Two of these members run fore and aft in the floor of a small robot vehicle's welded aluminium frame and tie its front and rear cross members together. The cross members are 25 mm square, on one level, with 301 mm between their facing surfaces. Measured from the front one's rear face, two pads of 19 x 36 mm sit on the underside at 25.5 and 261.5 mm; the plastic floor tub hangs from them. The rear wheels' full push of 620 N may pass forward through the pair. The frame works outdoors. We need 120 a year.

The stress is slight: half of 620 N on 261 mm2 of section is 1.2 MPa. What matters is a simple joint that keeps the frame square.

I take 6061 tube, 25 x 25 x 3 mm. It has the cross members' height, so top and bottom faces come flush, and it is wide enough for the 19 mm pads with 3 mm each side for a weld. The 3 mm wall takes that weld without burning through.

It is sawn square to 301 mm, so its ends butt on the cross members and need no notching. Welding closes both ends, and the trapped air would expand under the torch, and in the oven when the frame is powder coated. A 3 mm vent at mid-length, between the pads and facing down, lets it out and drains water.

CAD program (build123d, mm):

```python
"""Sill. z runs back from the front cross member's rear face, and +y is down in the frame."""

from build123d import *

TUBE = 25
TUBE_WALL = 3
CROSS_Y = (-150, 176)
VENT_D = 3
UP, DOWN, LEFT, RIGHT, FORE, AFT = (Vector(v) for v in [(0, 0, 1), (0, 0, -1), (1, 0, 0), (-1, 0, 0), (0, -1, 0), (0, 1, 0)])
HANGING = (Align.CENTER, Align.CENTER, Align.MAX)


def at(point, up=UP, x_dir=None):
    return Plane(point, x_dir=x_dir, z_dir=up).location


def bore(diameter, depth, places):
    """Holes from each place along its -z."""
    with Locations(*places):
        Cylinder(diameter / 2, depth, align=HANGING, mode=Mode.SUBTRACT)


def tube_vent(size, length):
    return at((0, size / 2, length / 2), AFT)


SILL_L = CROSS_Y[1] - CROSS_Y[0] - TUBE
size = TUBE
wall = TUBE_WALL
length = SILL_L
vent = True

with BuildPart() as tube:
    with BuildSketch():
        RectangleRounded(size, size, 2)
        Rectangle(size - 2 * wall, size - 2 * wall, mode=Mode.SUBTRACT)
    extrude(amount=length)
    if vent:
        bore(VENT_D, wall, [tube_vent(size, length)])

result = tube.part
```
